- This post holds the hinge pin of one suspension rocker in a delivery robot's base.
- Datum: the middle of its foot, on the chassis pan. Z is up, x points out to the wheel.
- Pin: 16 h6, level along x, 62 above the foot. Its seat is 20 long, and a 22 collar comes to rest on the post's outer face, which lies at x = 11.
- Neighbours: the pan below; an upright beam web at x = −11, from 55 to 91 above the foot, which keeps the pin square; a level deck 122 above the foot. All are 3 mm steel and may be drilled to suit.
- Load: up to about 550 N across the pin, 21 outside the outer face, when the loaded robot tips onto its front casters.
- The pin must never work loose.
- Dry, indoors. Two a robot, 4,000 a year.

Three sheets meet at this post, and a pin stands out from it like a bracket. A solid block of 6061-T6 does both jobs: it is sawn from 22 × 36 bar to 122, then drilled, reamed and tapped in one jig.

- **Pin seat:** reamed to 15.95, so the 16 pin is pressed in with about 0.05 of grip. A countersink to 17 leads it in.
- **Thickness 22:** it holds the 20 seat, and blind M6 threads 16 deep whose drill points end 1.5 short of the far face.
- **Five threads:** two in the foot, two toward the web at 77 up, one on top. The web pair sits just above the pin, where the bending enters.
- **Strength:** beside the bore 20 × 22 is left. 550 × 32 / (20 × 22² / 6) = 11 MPa, far below yield. The press fit works the bore much harder. Taken as a ring 36 across, the post is pressed with (0.05 / 16) / (1.82 / 69,000 + 0.7 / 210,000) = 105 MPa and stretched round the bore with 157, together about 230 against a yield of 240. The load comes on top: at the seat's ends it adds up to 550 × 31 / (16 × 20² / 6) + 550 / (16 × 20) = 18 MPa to the 105, and there the skin of the bore yields a little. The ring as a whole gives only at a pressure of 240 × ln(36 / 16) = 195 MPa, against 123. That holds, but the skin has nothing to spare, so the bore must not be reamed any smaller. The pin's seat and the threads set the size, not the load.

The model, in CadQuery:

```python
"""Pivot post. It is screwed to the pan, the beam and the deck's tongue, and the pivot pin is pressed into it."""

from math import radians, tan
import cadquery as cq

SIDES = (-1, 1)
plate = 3
pan_z = 36
carrier_h = 40
carrier_z = 81
pivot_z = carrier_z + carrier_h / 2
pin_d = 16
pin_tight = 0.05
pivot_post = (22, 36)
pivot_post_screw = (9, 116)
bush_chamfer = 0.5
tongue_z = 161
post_bore = 16


def slope(angle):
    return tan(radians(angle))


def facing(point, way):
    """A place whose z axis points that way."""
    return cq.Plane(point, normal=way).location


pan_top = pan_z + plate
pivot_post_h = tongue_z - pan_top
post_web_screws = [facing((-pivot_post[0] / 2, e * pivot_post_screw[0], pivot_post_screw[1] - pan_top), (-1, 0, 0)) for e in SIDES]
post_foot_screws = [facing((0, e * pivot_post_screw[0], 0), (0, 0, -1)) for e in SIDES]
post_top_screws = [facing((0, 0, pivot_post_h), (0, 0, 1))]


def tapped_hole(d, depth):
    """A blind thread below z = 0, with the tap drill's hole three pitches deeper."""
    pitch = {4: 0.7, 6: 1}[d]
    core, bottom = (d - pitch) / 2, depth + 3 * pitch
    return (
        cq.Workplane("XZ")
        .polyline([(0, 0), (0, -bottom - core * slope(31)), (core, -bottom), (core, -depth), (d / 2, -depth), (d / 2, 0)])
        .close()
        .revolve(360, (0, 0, 0), (0, 1, 0))
    )


pivot_post_holes = post_web_screws + post_foot_screws + post_top_screws

pillar = (
    cq.Workplane("XY")
    .box(*pivot_post, pivot_post_h, centered=(True, True, False))
    .copyWorkplane(cq.Workplane("YZ", origin=(pivot_post[0] / 2, 0, pivot_z - pan_top)))
    .cskHole(pin_d - pin_tight, pin_d + 2 * bush_chamfer, 90, depth=pivot_post[0])
)
screw_hole = tapped_hole(6, post_bore).val()
for place in pivot_post_holes:
    pillar = pillar.cut(cq.Workplane(obj=screw_hole.moved(place)))

result = pillar
```
